- Keeps the upper strand of a return chain from sagging, over a 1,600 stretch of track with brakes beneath. It has to come off when a brake is serviced.
- Datum: chain centre line x = 0; start of the stretch y = 0.
- The chain is 36 wide and weighs 3.7 kg a metre. Its links' lower edges run 13.5 above the tops of the supports.
- Supports: two upright plates, 20 thick, at y = 100 and 1,500. Each can be tapped M8 in its top edge.
- The floor slot leaves room from x = −65 to +65. A similar guide ends where this one begins.
- The chain moves slowly, 0.2 m/s, dry or lightly oiled.
- Four a year.

The chain only rests here when it sags, so the guide is a plain flat bar of S235. At 12 thick it leaves 1.5 mm under the tight chain. Over the 1,400 between supports, the bar and chain together bend it by about 2 mm, which does no harm.

It is 100 wide in a slot of 130, so there is room for screws beside the chain. They sit at x = 35. An M8 countersunk head reaches in to 26 and the chain's edge is at 18, so the links never touch it. The heads lie flush in case the chain wanders.

Two screws, one on each support, are all that hold it. The bar is sawn to 1,598, which leaves 1 mm at each end and so clears the neighbouring guide.

The model, in build123d:

```python
"""Short chain guide."""

from functools import cache
from build123d import *

Y = Vector(0, 1, 0)
Z = Vector(0, 0, 1)
TIE_AT = (100, 1500, 2900)
COVER_GAP = 2
HATCH_L = TIE_AT[0] + TIE_AT[1]
GUIDE = dict(w=100, h=12)
GUIDE_SCREW_X = 35
CLEAR = {3: 3.4, 4: 4.5, 5: 5.5, 6: 6.6, 8: 9, 10: 11, 12: 13.5, 16: 17.5, 20: 22, 24: 26, 30: 32, 36: 38}
S235 = "mild steel S235"
PIECES, MAKERS = {}, {}


def made(name, material, finish, **more):
    """Lists a piece that the shop makes."""
    return listed(name, {"folder": name.lower().replace(" ", "_"), "material": material, "finish": finish, **more})


def listed(name, entry):
    def enter(maker):
        PIECES[name], MAKERS[name] = entry, cache(maker)
        return MAKERS[name]

    return enter


UPRIGHT = (Align.CENTER, Align.CENTER, Align.MIN)


def boss(points, way, d, length, mode=Mode.ADD):
    with Locations(*[Plane(p, z_dir=way).location for p in points]):
        Cylinder(d / 2, length, align=UPRIGHT, mode=mode)


def drill(points, way, d, depth):
    boss(points, way, d, depth, Mode.SUBTRACT)


def countersink(points, way, size, depth):
    """Clearance holes for ISO 10642 screws."""
    drill(points, way, CLEAR[size], depth)
    with Locations(*[Plane(p, z_dir=way).location for p in points]):
        Cone(1.12 * size, size / 2, 0.62 * size, align=UPRIGHT, mode=Mode.SUBTRACT)


def stock(size):
    """The section of a bar (w, h or d) or, with a wall, of a tube."""
    wall = size.get("wall")
    with BuildSketch() as section:
        if "d" in size:
            Circle(size["d"] / 2)
            if wall:
                Circle(size["d"] / 2 - wall, mode=Mode.SUBTRACT)
        elif wall:
            RectangleRounded(size["w"], size["h"], size["r"])
            if size["r"] > wall:
                RectangleRounded(size["w"] - 2 * wall, size["h"] - 2 * wall, size["r"] - wall, mode=Mode.SUBTRACT)
            else:
                Rectangle(size["w"] - 2 * wall, size["h"] - 2 * wall, mode=Mode.SUBTRACT)
        else:
            Rectangle(size["w"], size["h"])
    return section.sketch


def lying(size, start, end):
    """A length of stock along y."""
    extrude(Plane.XZ.offset(-start) * stock(size), end - start, dir=Y)


def guide_screws(length):
    return [(GUIDE_SCREW_X, y, GUIDE["h"] / 2) for y in (TIE_AT[0], length - TIE_AT[0])]


def chain_guide(length):
    """Screwed to the ties, so that it comes off over a brake."""
    with BuildPart() as guide:
        lying(GUIDE, COVER_GAP / 2, length - COVER_GAP / 2)
        countersink(guide_screws(length), -Z, 8, GUIDE["h"])
    return guide.part


@made("Short chain guide", S235, "#85888c paint")
def make_short_chain_guide():
    return chain_guide(HATCH_L)


result = make_short_chain_guide()
```
